Design the piece that grips a studio microphone inside a shock mount, where it floats on two loops of 3 mm elastic cord, one at each end, that pull outward with about 2 N. The microphones are 43 to 46 mm in diameter and weigh up to 0.35 kg; they are pushed in along the axis by hand with 40 N at most, without tools, and may hang straight down for months in dry or humid rooms. Measured from the microphone's axis, the cords come from posts on the four diagonals at a radius of 46 to 49 mm, level with the piece's mid-length, and the surrounding frame comes in to 39 mm on those diagonals, of which 5 mm must stay free for swinging; the yearly need is 100,000.

One piece must hold a 3 mm range of diameters, so it is a closed tube with a thumbscrew, in unfilled PA6, which is kinder to a microphone's finish than a glass-filled grade. The bore is 46.4 mm, so that a 46 mm body enters freely. Windows leave two opposite bridges, 25 mm wide. An M4 x 12 thumbscrew with a nylon tip goes through one, in a square nut, and presses the body onto the other, which bears it over 20 mm of length. The screw's hole takes a side core in the mould. A 60 degree cone and a ramp of about 9 degrees guide the body into the bore.

A ring at each end, 62.6 mm outside, carries a cord. Its eight slots are 2 mm wide at the floor, so they pinch the stretched cord, and open toward the end face for stringing and for the mould's pull. Inside the tabs the ring steps out by 4.8 mm, which gives the cord room beside the body. On the diagonals 7.7 mm stays free to the frame. Midway between two of them the screw's head, 5 mm high, stands out to 40.2 mm from the axis when it is turned back; the frame's designer is asked to keep 46 mm free there.

A split tube that springs open would miss the 40 N limit. Spreading one with a 40.2 mm bore for a 46 mm body takes roughly 30 N at each side of the split in humid nylon (1,000 MPa) and 90 N in dry (3,000 MPa). The two sides and the bridge opposite press with about four times that in all, so at a friction of 0.25 mere sliding takes about 30 N humid and 90 N dry, and a cone adds to it. Here the body has 0.4 mm of play or more and spreads nothing, so with the screw turned back a light push is enough, for a blunt tail too.

At the same friction on the screw's tip and on the bridge, 7 N from the screw carries 0.35 kg. A light 0.05 N m on it gives about 60 N, which leaves much to lose as the nylon creeps, and it can be tightened again; long-term hold needs testing.

The strung cords run straight behind the tabs. In rings of 46.4 mm inside they would leave only 37 mm free between opposite ones, so a blunt tail would catch them and could push the far loop out of its slots. The rings are therefore 56 mm inside: the cords, 2.6 mm thick when stretched, then leave 47.6 mm free. The cone ends below them, so that they can lie against the tabs.

Larger rings shorten the cords' way from post to post. The cords' designer is asked to make each loop 15 mm shorter unstretched, 320 and 315 mm instead of 335 and 330 mm, so that they still pull with about 2 N.

The part in FreeCAD (millimetres):

```python
"""Cradle."""

from math import asin, degrees, radians, sin, tan
import FreeCAD as App
import Part
from FreeCAD import Vector

DRAFT, FINE_DRAFT, ROOT_R = 1, 0.5, 0.4
BORE_R, TUBE_R, RING_BORE_R, RING_R = 23.2, 26.3, 28, 31.3  # a body of 43 to 46 enters freely; the cord lies between it and the tabs
CRADLE_L, RING_L, RING_ROOT_R, SLOT_DEPTH = 44, 8.5, 1.2, 5.5
BRIDGE_W, WINDOW_L, WINDOW_R = 25, 23, 3
SLOT_AT, SLOT_W, SLOT_FLOOR_R = 10.3, 2, 0.8
THROAT_R, THROAT_L, LEAD_IN, LEAD_IN_R = 23.9, 28, 60, 0.7  # the ledge inside each ring slopes to guide the body in, and ends below the cord
SEAT_L = 20  # the body bears on a bridge over this length, with a shallow ramp from each ring's throat
SCREW_HOLE, SCREW_BOSS_D, SCREW_BOSS_TOP = 4.4, 14, 30.2  # an M4 x 12 thumbscrew presses the body onto the bridge opposite
NUT_SLOT_AT, NUT_SLOT_W, NUT_SLOT_H = 25, 7.2, 2.4  # a thin square M4 nut, 7 x 2.2, slides in from the side

O, X, Y, Z = Vector(0, 0, 0), Vector(1, 0, 0), Vector(0, 1, 0), Vector(0, 0, 1)


def slope(angle):
    return tan(radians(angle))


def outline(corners):
    """A face on the XZ plane, from corners (x, z, radius), the first of them sharp."""
    points = [Vector(x, 0, z) for x, z, _ in corners]
    edges, at = [], points[0]
    for i in range(1, len(corners)):
        point, radius = points[i], corners[i][2]
        start = stop = point
        if radius:
            to_last = (points[i - 1] - point).normalize()
            to_next = (points[(i + 1) % len(points)] - point).normalize()
            half = to_last.getAngle(to_next) / 2
            start = point + to_last * (radius / tan(half))
            stop = point + to_next * (radius / tan(half))
            middle = point + (to_last + to_next).normalize() * (radius / sin(half) - radius)
        edges.append(Part.LineSegment(at, start).toShape())
        if radius:
            edges.append(Part.Arc(start, middle, stop).toShape())
        at = stop
    edges.append(Part.LineSegment(at, points[0]).toShape())
    return Part.Face(Part.Wire(edges))


def turn(front, middle=()):
    """A solid of revolution with two like halves, from the corners of the front one."""
    rear = [(x, -z, radius) for x, z, radius in reversed(front)]
    seam = degrees(asin(SLOT_AT / ((RING_BORE_R + RING_R) / 2)))  # in a cord slot, where it splits no face
    return outline(rear + list(middle) + front).rotated(O, Z, seam).revolve(O, Z, 360)


def through(face):
    """A cutter through the whole cradle along Y."""
    return face.translated(Y * -RING_R).extrude(Y * (2 * RING_R))


def bore():
    """The room inside the cradle."""
    seat = (BORE_R + SEAT_L / 2 * slope(FINE_DRAFT), SEAT_L / 2, LEAD_IN_R)
    throat = (THROAT_R, THROAT_L / 2, LEAD_IN_R)
    mouth = throat[1] + (RING_BORE_R - THROAT_R) / slope(LEAD_IN)
    front = [seat, throat, (RING_BORE_R, mouth, LEAD_IN_R),
             (RING_BORE_R + (end - mouth) * slope(DRAFT), end, 0), (0, end, 0)]
    return turn(front, [(BORE_R, 0, 0)])


end = CRADLE_L / 2
floor, back = end - SLOT_DEPTH, end - RING_L
cradle = turn([
    (TUBE_R, back - (RING_R - TUBE_R) * slope(3 * DRAFT), RING_ROOT_R),
    (RING_R, back, 0),
    (RING_R - RING_L * slope(DRAFT), end, ROOT_R),
    (0, end, 0),
]).cut(bore())

# Cord slots, with round floors
slot_top_w = SLOT_W + 2 * RING_L * slope(DRAFT)
slots = []
for x in (-SLOT_AT, SLOT_AT):
    front_slot = through(outline([
        (x - slot_top_w / 2, floor + RING_L, 0),
        (x - SLOT_W / 2, floor, SLOT_FLOOR_R),
        (x + SLOT_W / 2, floor, SLOT_FLOOR_R),
        (x + slot_top_w / 2, floor + RING_L, 0),
    ]))
    for slot in (front_slot, front_slot.mirror(O, Z)):
        slots += [slot, slot.rotated(O, Z, 90)]
for slot in slots:
    cradle = cradle.cut(slot)

# Windows
window_w = WINDOW_L + 2 * RING_R * slope(DRAFT)
window = through(outline([
    (BRIDGE_W / 2 + RING_R, window_w / 2, 0),
    (BRIDGE_W / 2, WINDOW_L / 2, WINDOW_R),
    (BRIDGE_W / 2, -WINDOW_L / 2, WINDOW_R),
    (BRIDGE_W / 2 + RING_R, -window_w / 2, 0),
]))
cradle = cradle.cut(window).cut(window.mirror(O, X))

# Boss, hole and nut slot for the thumbscrew
mid_wall = (BORE_R + TUBE_R) / 2
boss = Part.makeCylinder(SCREW_BOSS_D / 2, SCREW_BOSS_TOP - mid_wall, Vector(0, mid_wall, 0), Y)
hole = Part.makeCylinder(SCREW_HOLE / 2, RING_R, O, Y)
widening = 2 * SCREW_BOSS_D * slope(FINE_DRAFT)
nut_slot_ends = []
for x, extra in ((-NUT_SLOT_W / 2, 0), (-NUT_SLOT_W / 2 + SCREW_BOSS_D, widening)):
    y, h, w = NUT_SLOT_AT + NUT_SLOT_H / 2, (NUT_SLOT_H + extra) / 2, (NUT_SLOT_W + extra) / 2
    nut_slot_ends.append(Part.makePolygon([
        Vector(x, y - h, -w), Vector(x, y + h, -w), Vector(x, y + h, w), Vector(x, y - h, w), Vector(x, y - h, -w),
    ]))
nut_slot = Part.makeLoft(nut_slot_ends, True, True)
cradle = cradle.fuse(boss).cut(hole).cut(nut_slot)

result = cradle
Part.show(result)
```
